Inside a robot's wrist, a shaft takes the tool drive from a belt pulley, through a hollow gearbox, to a mitre gear. Positions are along its axis from the tool axis, negative toward the pulley.

- Pulley: bore 20 mm, keyed, -159.5 to -176.5, held from its end. Belt pull about 850 N at -170.
- Bearing 20 x 42 x 12 mm, -157.5 to -145.5, free to float in its housing. A 2 mm shim fills the gap between it and the pulley.
- Gearbox sleeve: bore 26 mm, turning at another speed.
- Lip seals for a 24 mm shaft at -135 to -128 and -41 to -34.
- Mitre gear: bore 20 mm, keyed, hub 24 to 50. Its teeth mesh at 26, on a mean radius of 26 mm. Two 2 mm shims follow, then a bearing 20 x 42 x 12 mm from 54 to 66, which alone locates the shaft.
- Torque 17 N m at most, 3,800 rpm, reversing.
- The order is for 300 a year.

The shaft is loaded lightly but lives between seals at high speed, so its surface matters more than its core. I turn it from 42CrMo4, which is strong and can be induction hardened. The track from -139 to -30 is hardened and ground for both lip seals.

The middle is 24 mm across and clears the turning sleeve by 1 mm. Both ends are 20.01 mm, for a press fit in the bearings. The shoulders at -145.5 and 24 locate the pulley-side bearing and the mitre gear.

The belt's 850 N acts 18.5 mm outside the bearing's middle: 32 x 15,700 / (π x 20³) = 20 MPa. Across a keyseat, counting only 16.5 mm, 17 N m gives 19 MPa in shear.

The mitre gear bends the shaft more. Its teeth push with 17,000 / 26 = 650 N, 34 mm from one bearing's middle and 177.5 mm from the other's: 650 x 34 x 177.5 / 211.5 = 18,500 N mm, or 42 MPa on the same 16.5 mm. The teeth's side forces and the belt bring that to about 50 MPa, which is still light for 42CrMo4.

Each end has a closed keyseat for a 6 mm key and an M8 thread. The shaft stops 1 mm short of pulley hub and bearing, so the end washers clamp them and not the shaft.

The part in build123d (millimetres):

```python
"""Cross shaft."""

import math
from collections import namedtuple
from itertools import accumulate
from build123d import *

X, Y, Z = Vector(1, 0, 0), Vector(0, 1, 0), Vector(0, 0, 1)
STOCK = 4  # unless told, a cutter reaches 1 mm more than this above its face
Metric = namedtuple("Metric", "pitch core clear head sink")
M = {
    3: Metric(0.5, 2.5, 3.4, 5.5, 6.5), 4: Metric(0.7, 3.3, 4.5, 7, 8), 5: Metric(0.8, 4.2, 5.5, 8.5, 10), 6: Metric(1, 5, 6.6, 10, 11),
    8: Metric(1.25, 6.8, 9, 13, 14), 10: Metric(1.5, 8.5, 11, 16, 18), 12: Metric(1.75, 10.2, 13.5, 18, 20),
    16: Metric(2, 14, 17.5, 24, 26), 20: Metric(2.5, 17.5, 22, 30, 33), 24: Metric(3, 21, 26, 36, 40),
}
KEYS = {20: (6, 6, 3.5, 2.8), 24: (8, 7, 4, 3.3), 35: (10, 8, 5, 3.3)}


def facing(at, out):
    """A plane at that point whose normal is out."""
    return Plane(at, x_dir=Y if abs(out.X) > 0.9 else (X - out * out.X), z_dir=out)


def spaced(count, first=0.0):
    return [first + 360 * k / count for k in range(count)]


Holes = namedtuple("Holes", "name at out d depth kind fine lead", defaults=["drill", 0, 0])  # kind: drill, ream, tap or tap through; fine: the pitch of a fine thread; lead: a plain hole's countersink
Seat = namedtuple("Seat", "name at out d depth above cored lead", defaults=[0, STOCK + 1, 0, 0])  # a round face, pocket or bore
Pad = namedtuple("Pad", "name plane length width radius above", defaults=[STOCK + 1])  # a flat face or pocket


def thread_of(holes):
    return M[holes.d]._replace(pitch=holes.fine, core=holes.d - holes.fine) if holes.fine else M[holes.d]


def drilled_depth(holes):
    """A blind thread's core hole goes on under it."""
    return holes.depth + (4 * thread_of(holes).pitch if holes.kind == "tap" else 0)


def cutters(f):
    """The room that a face, bore or pattern of holes takes."""
    if isinstance(f, Pad):
        return [Solid.extrude(f.plane * belt(oblong(-f.length / 2, f.length / 2, -f.width / 2, f.width / 2, f.radius)), f.plane.z_dir * f.above)]
    r = f.d / 2
    mouth = lambda above: [(r, -f.lead), (r + f.lead, 0), (r + f.lead, above)] if f.lead else [(r, above)]
    if isinstance(f, Seat):
        points = [(0, -f.depth), (r, -f.depth), *mouth(f.above), (0, f.above)]
    elif f.kind == "tap":
        core, floor = thread_of(f).core / 2, drilled_depth(f)
        points = [(0, -floor - 0.6 * core), (core, -floor), (core, -f.depth), (r, -f.depth), (r, 0.5), (0, 0.5)]
    else:
        points = [(0, -f.depth - 0.6 * r), (r, -f.depth), *mouth(0.5), (0, 0.5)]
    tool = spun(points)
    return [tool.moved(facing(p, f.out).location) for p in f.at]


def machine(features):
    """Cuts the faces and bores, and then the holes, into the part that is being built."""
    for drilled in (False, True):
        if tools := [tool for f in features if isinstance(f, Holes) == drilled for tool in cutters(f)]:
            add(tools, mode=Mode.SUBTRACT, clean=False)


def half_section(points):
    """A half section through (radius, z) points, to revolve about z."""
    return Face(Wire.make_polygon([(r, 0, z) for r, z in points]))


def spun(points):
    return Solid.revolve(half_section(points), 360, Axis.Z)


def steps(outside, inside=(), start=0.0, edge=0.5):
    """The half section of a turned piece from its (diameter, length) steps along z, with its outer corners chamfered."""
    def wall(rows):
        ends = list(accumulate([start, *(length for _, length in rows)]))
        return [p for (d, _), a, b in zip(rows, ends, ends[1:]) for p in ((d / 2, a), (d / 2, b))]

    length = sum(n for _, n in outside)
    loop = wall(outside) + wall(inside or [(0, length)])[::-1]
    points = []
    for before, p, after in zip(loop[-1:] + loop, loop, loop[1:] + loop[:1]):
        a, b = Vector(*before) - Vector(*p), Vector(*after) - Vector(*p)
        size = min(edge, a.length / 2.5, b.length / 2.5)
        if p[0] and b.cross(a).Z > 0 and size >= 0.2:
            points += [(p[0] + v.X * size, p[1] + v.Y * size) for v in (a.normalized(), b.normalized())]
        else:
            points.append(p)
    return points


def belt(circles, grow=0.0):
    """The outline round (x, y, radius) circles, counter-clockwise; a negative radius is a hollow."""
    circles = [(x, y, r + grow) for x, y, r in circles]
    ways = [math.atan2(b[1] - a[1], b[0] - a[0]) - math.asin((b[2] - a[2]) / math.dist(a[:2], b[:2])) for a, b in zip(circles, circles[1:] + circles[:1])]
    touch = lambda c, way: (c[0] + c[2] * math.sin(way), c[1] - c[2] * math.cos(way))
    edges = []
    for k, c in enumerate(circles):
        turn = math.copysign((math.copysign(1, c[2]) * (ways[k] - ways[k - 1])) % math.tau, c[2])
        edges.append(Edge.make_three_point_arc(*(touch(c, ways[k - 1] + turn * part) for part in (0, 0.5, 1))))
        edges.append(Edge.make_line(touch(c, ways[k]), touch(circles[(k + 1) % len(circles)], ways[k])))
    return Face(Wire(edges))


def oblong(x0, x1, y0, y1, r):
    """The corner circles of a rounded rectangle."""
    return [(x0 + r, y0 + r, r), (x1 - r, y0 + r, r), (x1 - r, y1 - r, r), (x0 + r, y1 - r, r)]


def keyseat(shaft, middle, length):
    """The keyseat of a shaft along z, on +x."""
    width, _, depth, _ = KEYS[shaft]
    return Pad("keyseat", Plane((shaft / 2 - depth, 0, middle), x_dir=Z, z_dir=X), length, width, width / 2 - 0.01, depth + 0.5)


Bolts = namedtuple("Bolts", "size circle angles length")
Reducer = namedtuple("Reducer", "name d body carrier length flange pilot bore case_bolts carrier_bolts through dowel ratio kg")
J5 = Reducer("hollow cycloidal reducer, RV type, 224 mm, 90:1, 1320 and 3300 N m", 224, 188, 148, 80, (38, 52), 3, 26, Bolts(8, 206, [a for a in spaced(18) if a not in (140, 220)], 30), Bolts(10, 124, spaced(12, 15)[1:-1], 90), True, (8, 180), 90, 16)
J5_Y = -42
J5_AT = facing((0, J5_Y, 0), Y)
SHAFT_BEARING, MITRE_BACK = (20, 42, 12), 50  # 6004
SHAFT_SEAL = (24, 40, 7)
Sleeve = namedtuple("Sleeve", "d bore spigot proud screw circle count")
J5_SLEEVE = Sleeve(68, 26, 42, 10, 5, 56, 4)
flipped = lambda plane: Plane(plane.origin, x_dir=plane.x_dir, z_dir=-plane.z_dir)
J5_SLEEVE_AT = flipped(J5_AT.offset(-J5.length - J5_SLEEVE.proud))
J5_PULLEY_LENGTH = 25.5
SHIM = (20, 26, 2)
J6_PULLEY_AT, J6_PULLEY_HUB = J5_SLEEVE_AT.offset(J5_PULLEY_LENGTH + SHIM[2]), 17
MITRE_FRONT = 24
BEARING_AT = MITRE_BACK + 2 * SHIM[2]
BEARING_END = BEARING_AT + SHAFT_BEARING[2]
CROSS_NEAR, CROSS_SHOULDER = J6_PULLEY_AT.offset(J6_PULLEY_HUB - 1).origin.Y, J5_SLEEVE_AT.offset(J5_PULLEY_LENGTH - SHAFT_BEARING[2]).origin.Y
JOURNAL_D = SHAFT_BEARING[0] + 0.01
CROSS_SHAFT = steps([(JOURNAL_D, CROSS_SHOULDER - CROSS_NEAR), (SHAFT_SEAL[0], MITRE_FRONT - CROSS_SHOULDER), (JOURNAL_D, BEARING_END - 1 - MITRE_FRONT)], start=CROSS_NEAR)
MITRE_KEY = (37, 20)
PULLEY_KEY = (CROSS_NEAR + 8, 14)
CROSS_SHAFT_CUTS = [
    keyseat(20, *MITRE_KEY), keyseat(20, *PULLEY_KEY),
    Holes("pulley screw", [Vector(0, 0, CROSS_NEAR)], -Z, 8, 16, "tap"), Holes("bearing screw", [Vector(0, 0, BEARING_END - 1)], Z, 8, 16, "tap"),
]
section = CROSS_SHAFT
cuts = CROSS_SHAFT_CUTS

with BuildPart() as part:
    revolve(half_section(section), Axis.Z)
    machine(cuts)

result = part.part
```
